This is the mast of a powder gun lift: a carriage runs up and down its outside while a counterweight runs inside. The carriage is 320 mm high, strokes 1,500 mm, and has 70 mm of overtravel and a 60 mm buffer stack at each end. Its rollers, 66 mm long, bear on four flat faces 80 mm apart. The counterweight is 68 mm square, and its corner rollers adjust to an inside width of 72.6 to 75.4 mm.

Measured from the foot and the mast's axis, a chain fitting of 20 x 18 mm, its corners rounded to 5 mm, must enter from the front at 741 mm, and its screw, with an 11 mm head, from the right at the same height, 27 mm ahead of the axis. At the top, two M6 screws a side hold the head, 10 mm down, 25 mm ahead of the axis and 12 mm behind it. The foot takes a bending moment of 1.1 kN m. We need 120 a year.

One piece must be both mast and track, so I use a standard 80 x 80 x 3 mm square steel tube, sawn to length and drilled. The length adds up from the travel: 320 + 1,500 + 140 + 120 = 2,080 mm.

The 3 mm wall leaves 74 mm inside, in the middle of the counterweight's range. The section modulus is about 22 cm³, so 1.1 kN m gives 50 MPa, well below the steel's 235 MPa. The outside corners have a radius of 6 mm, which leaves a flat of 68 mm for the 66 mm rollers.

The front port is 25 mm across, because the chain fitting measures about 23 mm over its rounded corners. The side port is 14 mm, for the screw head. Both lie in the rollers' path, but a passing roller still bears on at least 41 mm of its length. The head's screws pass through 6.6 mm holes.

CAD program (FreeCAD, mm):

```python
"""Guide tube."""

import math
import FreeCAD as App
import Part
from FreeCAD import Vector

RIGHT = Vector(1, 0, 0)
BACK = Vector(0, 1, 0)
CLEAR = {3: 3.4, 4: 4.5, 5: 5.5, 6: 6.6, 8: 9, 10: 11}  # clearance holes
BASE_T = 2
PLATE_T = 5
HEAVY_T = 8
PLINTH_TOP = 95
BOX_H = 225
BOX_TOP = PLINTH_TOP + BOX_H
CHAIN_PITCH = 12.7
CHAIN_LINKS = 368
TEETH = 21
PITCH_R = CHAIN_PITCH / 2 / math.sin(math.pi / TEETH)
SHAFT_Y = -96
GEAR_FOOT = 60
FLANGE_Z = BOX_TOP - BASE_T - HEAVY_T
DRIVE_Z = FLANGE_Z - GEAR_FOOT
PILLOW_H = 33.3
TUBE_W, TUBE_WALL, TUBE_R, TUBE_L, TUBE_Y = 80, 3, 6, 2080, -38
TUBE_FOOT = BOX_TOP + HEAVY_T
TUBE_TOP = TUBE_FOOT + TUBE_L
TOP_Z = TUBE_TOP + PLATE_T + HEAVY_T + PILLOW_H
RUN_PITCH = (TOP_Z - DRIVE_Z) / ((CHAIN_LINKS - TEETH) / 2)
HEAD_LUG_HOLES = [(-25, -10), (12, -10)]
CHAIN_WAY_D = 12.2
WEIGHT_Z = TOP_Z - 109 * RUN_PITCH
WEIGHT_FLOOR = SHAFT_Y + PITCH_R - TUBE_Y + CHAIN_WAY_D / 2
COMB_BACK = 11
COMB_PORT = 25
COMB_SCREW_PORT = 14
COMB_ROOT = WEIGHT_FLOOR - CHAIN_WAY_D
COMB_SCREW_Y = COMB_ROOT - COMB_BACK / 2


def rounded_bar(w, r, length):
    """A square bar standing on the origin, its long edges rounded."""
    bar = Part.makeBox(w, w, length, Vector(-w / 2, -w / 2, 0))
    return bar.makeFillet(r, [e for e in bar.Edges if abs(e.CenterOfMass.z - length / 2) < 1e-6])


tube = rounded_bar(TUBE_W, TUBE_R, TUBE_L).cut(
    rounded_bar(TUBE_W - 2 * TUBE_WALL, TUBE_R - TUBE_WALL, TUBE_L)
)

holes = [
    Part.makeCylinder(CLEAR[6] / 2, 2 * TUBE_W, Vector(-TUBE_W, y, TUBE_L + z), RIGHT)
    for y, z in HEAD_LUG_HOLES
]
# ports for the chain fitting, from the front, and for its screw, from the right
port_z = WEIGHT_Z - TUBE_FOOT
holes.append(Part.makeCylinder(COMB_PORT / 2, TUBE_W, Vector(0, -TUBE_W, port_z), BACK))
holes.append(Part.makeCylinder(COMB_SCREW_PORT / 2, TUBE_W, Vector(0, COMB_SCREW_Y, port_z), RIGHT))

result = tube.cut(holes)
Part.show(result)
```
